Please design the right-hand wall of a steel floor cabinet that holds solvents and electrics. Measure from its lower front outside corner. The base plate lies under it, the roof plate 1006 mm up, and the back panel 549 mm back. All three join it, as do deck, front rail and bulkhead; it carries about 500 N from above.

The back panel's M4 screws sit 12 mm in from the outer face, at heights 43, 333, 613 and 963. A front fascia has M4 screws 24 mm in, at 783 and 918; behind it a filter box stands 30.8 mm in. Lower down, a spill tray slides out at the front 24 mm in, and a tank bund at the back 22 mm in. A snap-in stop switch needs a 22 x 28.5 mm opening, the long way upright, centred 218 back and 933 up. Hands touch the front and back edges. We need 400 a year.

The wall needs stiff edges, landings for welds and screws, and a clear way for the tray and the bund. I cut it from 1.5 mm DC01 and fold it, which needs no tool of its own at 400 a year. Over the 549 mm depth, 500 N is under 1 MPa.

Front, back and top get 20 mm flanges. That leaves 2 mm beside the bund and 4 mm beside the tray. The foot stays unfolded and is welded to the base.

The brief has the fascia's screws 24 mm in, beyond a 20 mm flange. A wider flange all the way up would block the tray, so two tabs, 20 mm high, reach 30 mm in at those screws only and still clear the filter box by 0.8 mm. All six screw holes are 5.4 mm, for M4 self-clinching nuts, since 1.5 mm is too thin to tap well. At 24 mm in, the two in the tabs would be centred only 6 mm from the free edge, and such a nut needs about 7 mm, or the edge bulges and the nut holds less. The filter box leaves no room for a longer tab, so I set both fascia screws 23 mm in, which gives the nuts their 7 mm. I ask the fascia's designer to move its two holes 1 mm toward the outer face to match. That must be settled before this wall is made, since an M4 clearance hole doesn't take up 1 mm. The front and back flanges' free edges are broken 0.3 mm, by brushing. Powder coat follows welding.

CAD program (build123d, mm):

```python
"""Right side, where it stands in the cabinet: x runs right from the cabinet's middle, y back from its doors' faces, z up from the floor.
The brief's lower front outside corner is at (350, 22, 67)."""

from build123d import *

RIGHT = (1, 0, 0)
REAR = (0, 1, 0)
FRONT = (0, -1, 0)
UP = (0, 0, 1)
HANGING = (Align.CENTER, Align.CENTER, Align.MAX)
CLINCH_HOLE = 5.4
EDGE_BREAK = 0.3


def seat(x, y, z, way=UP):
    """A place whose z axis points out of the work."""
    return Location(Plane((x, y, z), z_dir=way))


def block(x, y, z, mode=Mode.ADD):
    with Locations((sum(x) / 2, sum(y) / 2, sum(z) / 2)):
        Box(abs(x[1] - x[0]), abs(y[1] - y[0]), abs(z[1] - z[0]), mode=mode)


def bore(places, d, depth):
    with Locations(*places):
        Cylinder(d / 2, depth, align=HANGING, mode=Mode.SUBTRACT)


def window(place, width, height, radius=3, depth=8):
    """A rounded opening, cut both ways from the place."""
    with BuildSketch(mode=Mode.PRIVATE) as opening:
        RectangleRounded(width, height, radius)
    extrude(place * opening.sketch, depth, both=True, mode=Mode.SUBTRACT)


def facing_side(x, y, z):
    return Location(Plane((x, y, z), x_dir=REAR, z_dir=RIGHT))


def outline(points, plane=Plane.XZ):
    """A closed outline; a third number at a point rounds that corner."""
    with BuildSketch(mode=Mode.PRIVATE) as sketch:
        with BuildLine():
            Polyline(*[p[:2] for p in points], close=True)
        make_face()
        for p in points:
            if len(p) > 2:
                fillet(sketch.vertices().sort_by_distance((p[0], p[1], 0))[0], p[2])
    return plane * sketch.sketch


def strip(t, points):
    """The outline of sheet folded along a square-cornered middle line, with an inside radius of t."""
    path = [Vector(*p) for p in points]
    runs = [(b - a).normalized() for a, b in zip(path, path[1:])]
    across = [Vector(-r.Y, r.X) * (t / 2) for r in runs]
    sides = []
    for side in (1, -1):
        edge = [tuple(path[0] + across[0] * side)[:2]]
        for k in range(1, len(path) - 1):
            inside = runs[k - 1].cross(runs[k]).Z * side > 0
            edge.append((*tuple(path[k] + (across[k - 1] + across[k]) * side)[:2], t if inside else 2 * t))
        sides.append(edge + [tuple(path[-1] + across[-1] * side)[:2]])
    return sides[0] + sides[1][::-1]


def fold(t, points, x=None, y=None, z=None):
    """Sheet folded along points, which lie in the two axes other than the one that gives its length."""
    span, plane, way = (x, Plane.YZ, RIGHT) if x else (y, Plane.XZ, REAR) if y else (z, Plane.XY, UP)
    extrude(Pos(Vector(way) * min(span)) * outline(strip(t, points), plane), abs(span[1] - span[0]), dir=way)


def pan(t, floor, x, y, z, walls, closed=False):
    """A sheet with its outer face on the side named by floor, and walls of the given outside heights; closed corners butt."""
    size, normal = {"x": x, "y": y, "z": z}, floor[1]
    rise, face = -1 if floor[0] == "+" else 1, size[normal]
    flat = {a: (min(size[a]) + 2 * t * ("-" + a in walls), max(size[a]) - 2 * t * ("+" + a in walls)) for a in "xyz" if a != normal}
    block(**flat, **{normal: (face, face + rise * t)})
    for side, height in walls.items():
        axis, along = side[1], next(a for a in flat if a != side[1])
        edge, inward = (max(size[axis]), -1) if side[0] == "+" else (min(size[axis]), 1)
        line = [(edge + inward * 3 * t, face + rise * t / 2), (edge + inward * t / 2, face + rise * t / 2), (edge + inward * t / 2, face + rise * height)]
        fold(t, [p if axis < normal else p[::-1] for p in line], **{along: flat[along]})
        if closed:
            short = 0 if axis > along else t + 0.45
            ears = (min(size[along]) + short * ("-" + along in walls), max(size[along]) - short * ("+" + along in walls))
            block(**{axis: (edge, edge + inward * t), along: ears, normal: (face + rise * (2 * t + 1), face + rise * height)})


def break_edges(edges, size=EDGE_BREAK):
    """Breaks the long ones of these cut edges."""
    chamfer(ShapeList(edges).filter_by(lambda edge: edge.length > 2 * HEAVY), size)


LIGHT = 1.2
PANEL_T = 1.5
HEAVY = 2.0
BASE_T = 3.0
HALF, FRAME_Y, BACK_Y = 350, 22, 571  # the doors' faces lie at y = 0
CASTOR_H = 64  # 50 mm machine castors
PLINTH_Z = CASTOR_H + BASE_T
TOP_Z = 1075
ROOF_Z = TOP_Z - HEAVY
FLANGE = 20
BACK_SCREWS = [seat(x, BACK_Y + LIGHT, z, REAR) for x in (-338, 338) for z in (110, 400, 680, 1030)]
STOP_AT, STOP_CUT = facing_side(HALF, 240, 1000), (22, 28.5)  # the stop switch
FASCIA_Y = FRAME_Y - PANEL_T
SIDE_SCREW_X, SIDE_SCREW_Z = 327, (850, 985)  # 23 in from the outer face; the fascia's holes must match
SIDE_SCREWS = [seat(SIDE_SCREW_X, FASCIA_Y, z, FRONT) for z in SIDE_SCREW_Z]
brushed = True
side = 1
brushed = brushed

with BuildPart() as panel:
    pan(PANEL_T, "+x" if side > 0 else "-x", side * HALF, (FRAME_Y, BACK_Y), (PLINTH_Z, ROOF_Z), {"-y": FLANGE, "+y": FLANGE, "+z": FLANGE})
    if side > 0:
        for z in SIDE_SCREW_Z:  # tabs for the filter fascia
            block((SIDE_SCREW_X - 7, HALF - FLANGE), (FRAME_Y, FRAME_Y + PANEL_T), (z - 10, z + 10))  # a clinch nut needs 7 to the edge
        bore(SIDE_SCREWS, CLINCH_HOLE, 4)
        window(STOP_AT, *STOP_CUT, 0.3)
    bore(BACK_SCREWS, CLINCH_HOLE, 4)
    if brushed:
        break_edges(panel.edges().filter_by(Axis.Z).filter_by(lambda edge: abs(side * edge.center().X - HALF + FLANGE) < 0.01))

result = panel.part
```
